Under the hull of a 10.5 kg underwater robot, this part ties three clamp rings together and carries a claw ahead of them.

Datum: mid-hull; y aft, x across, z up from the hull's axis.

- Ring pads at z −90, 52 wide, with M4 threads at (16, y+8) and (−16, y−8) for y = −118, 0, 118.
- Slanting keys for the rings' screws need both edges open beyond x ±20 at those three y.
- Hull feet: M4 at (±12, 155); they bring in up to 300 N along y.
- Claw bracket, below: M4 threads at (±16, −166) and (±16, −190); its channel is 52.4 wide and ends at y −199.5.
- Two cable clips below, on M4 screws at (0, −59) and (0, 140). Their 5 mm cables run along the underside at x ±11.
- Worst load: 100 N up or down, 250 ahead of the front ring.
- Sea water, bare hands. 20 a year.

Everything bolts to one flat plane, so a flat plate does the job: 6061-T6, 6 thick, 52 wide and 363 long, laser-cut and anodised against sea water.

Three windows, 28 wide, save about 70 g and set the weakest section. Just behind the front ring two strips of 12 × 6 remain. The 25 N m at that ring has fallen to 20.3 N m there, which gives 141 MPa against a yield of about 240.

Notches 8 deep at each ring let the keys through. The ring and foot screws are countersunk from below, because the cables lie across their heads. The bracket's screws are countersunk from above, since its threads are underneath. The clips screw into tapped holes.

Outline and windows get 0.4 chamfers and the outer corners R2, for hands and cables. The small holes are drilled.

The part in CadQuery (millimetres):

```python
"""Bottom rail. x and y are the brief's; z = 0 is the rail's underside, 96 below the hull's axis."""

import cadquery as cq

TUBE_L = 298
LIP_T = 12
CAP_Y = TUBE_L / 2 + LIP_T
RING_Y = 118
PAD_W = 52
RAIL_T, RAIL_SCREW_X = 6, 16
BOTTOM_RAIL_Y = (-200, 163)
RAIL_CORNER, RAIL_EDGE = 2, 0.4  # corners and edges that hands and cables meet are broken
RAIL_SCREW_Y, RAIL_NOTCH = 8, 8  # keys reach the rings' clamp screws through notches in the rail
RAIL_WINDOWS, RAIL_WINDOW_W = [(-102, -70), (-48, -16), (16, 102)], 28
FOOT_SCREW_X = 12
CLIP_Y = (-59, 140)
LOWER_Y = 21
BRACKET_SCREWS_Z = (187, 211)
CLEAR = {2.2: 2.5, 3: 3.4, 4: 4.5, 6: 6.6}
SUNK_HEAD = 2.24

RING_STATIONS, FOOT_Y = (-RING_Y, RING_Y, 0), CAP_Y - LIP_T / 2
TOP_RAIL_SCREWS = [(side * RAIL_SCREW_X, y - side * RAIL_SCREW_Y) for y in RING_STATIONS for side in (-1, 1)]
BOTTOM_RAIL_SCREWS = [(-x, y) for x, y in TOP_RAIL_SCREWS]
FOOT_SCREWS = [(x, FOOT_Y) for x in (-FOOT_SCREW_X, FOOT_SCREW_X)]
BRACKET_SCREWS = [(x, LOWER_Y - z) for z in BRACKET_SCREWS_Z for x in (-RAIL_SCREW_X, RAIL_SCREW_X)]


def rounded_plate(width, ends, r):
    return (
        cq.Workplane("XY")
        .center(0, sum(ends) / 2)
        .rect(width, ends[1] - ends[0])
        .extrude(RAIL_T)
        .edges("|Z")
        .fillet(r)
    )


def rail_plate(ends):
    """Outline and windows are chamfered on both faces."""
    notches = (
        cq.Workplane("XY")
        .pushPoints([(x, y) for x in (-PAD_W / 2, PAD_W / 2) for y in RING_STATIONS])
        .slot2D(2 * RAIL_NOTCH, RAIL_NOTCH)
        .extrude(RAIL_T)
    )
    plate = rounded_plate(PAD_W, ends, RAIL_CORNER).cut(notches)
    for window in RAIL_WINDOWS:
        plate = plate.cut(rounded_plate(RAIL_WINDOW_W, window, 6))
    return plate.faces("|Z").edges().chamfer(RAIL_EDGE)


def make_bottom_rail():
    return (
        rail_plate(BOTTOM_RAIL_Y)
        # from the underside; this plane's x runs along the rail
        .copyWorkplane(cq.Workplane("YX"))
        .pushPoints([(y, x) for x, y in BOTTOM_RAIL_SCREWS + FOOT_SCREWS])
        .cskHole(CLEAR[4], SUNK_HEAD * 4, 90)
        # from the top
        .copyWorkplane(cq.Workplane("XY", origin=(0, 0, RAIL_T)))
        .pushPoints(BRACKET_SCREWS)
        .cskHole(CLEAR[4], SUNK_HEAD * 4, 90)
        .copyWorkplane(cq.Workplane("XY", origin=(0, 0, RAIL_T)))
        .pushPoints([(0, y) for y in CLIP_Y])
        .hole(4)
    )


result = make_bottom_rail()
```
